This is the visible front of a slide-in fan tray. It covers the slot's mouth and holds the tray to the router. Measure in mm from the middle of its lower edge, x across and z up.

The mouth to cover runs from x = -43 to 42.6 and z = 1.4 to 46.6. The space on the router's face is 88.9 across and 58 up. Behind the plate is the tray's front wall of 1 mm galvanised steel, to which it is joined for good. Two clinched captive M3 screws, which need 5.6 holes, sit at x = -35.5 and 31.8, z = 49. The 6 mm feet of a handle pass through to the wall at x = ±19.5, z = 20. A 4.4 mm light pipe ends just behind the plate at x = 0, z = 27. Technicians handle it indoors. Quantity: 4,000 a year.

The plate is 87 × 56 mm, which covers the mouth all round and stays inside the space on the router. I take 1.2 mm pre-galvanised steel, because it spot-welds to the wall behind. Laser cutting needs no tool at this volume. After deburring and welding only the front is painted, so the back stays bare metal against the router. The holes for the handle and the captive screws are plugged meanwhile; otherwise paint would coat the wall under the handle's feet and narrow the holes for clinching.

The upper part rises above the mouth and carries the captive screws. A notch of 47 × 5.5 mm in its top edge leaves an ear for each. All outline corners are rounded to 1.5 mm for the hands.

The handle's holes are 7 mm, so its feet pass with 0.5 mm all round and bear on the wall, not on the paint. The lamp's hole is 5.2 mm, a little wider than the light pipe, so the pipe's whole end shows.

CAD program (FreeCAD, mm):

```python
"""Face plate. Lies flat: the brief's height z is y here, and z = 0 is its back."""

import FreeCAD as App
import Part
from FreeCAD import Vector

PLATE_W, PLATE_H, PLATE_T, PLATE_R = 87, 56, 1.2, 1.5
NOTCH_W, NOTCH_H = 47, 5.5
THUMB_AT = [(-35.5, 49), (31.8, 49)]  # x, z; the right one sits further in than the left
LAMP_Z, LAMP_HOLE = 27, 5.2
HANDLE_SPAN = 39
HANDLE_Z = 20
HANDLE_AT, HANDLE_HOLE = [(side * HANDLE_SPAN / 2, HANDLE_Z) for side in (-1, 1)], 7
FERRULE_HOLE = 5.6


def holes(points, diameter):
    return [Part.makeCylinder(diameter / 2, PLATE_T + 2, Vector(x, y, -1)) for x, y in points]


notch = Part.makeBox(
    NOTCH_W, 2 * NOTCH_H, PLATE_T, Vector(-NOTCH_W / 2, PLATE_H - NOTCH_H, 0)
)

plate = Part.makeBox(PLATE_W, PLATE_H, PLATE_T, Vector(-PLATE_W / 2, 0, 0)).cut(notch)
upright = [e for e in plate.Edges if abs(e.Vertexes[0].Z - e.Vertexes[-1].Z) > PLATE_T / 2]
plate = plate.makeFillet(PLATE_R, upright)
plate = plate.cut(
    holes(THUMB_AT, FERRULE_HOLE)
    + holes(HANDLE_AT, HANDLE_HOLE)
    + holes([(0, LAMP_Z)], LAMP_HOLE)
)

result = plate
Part.show(result)
```
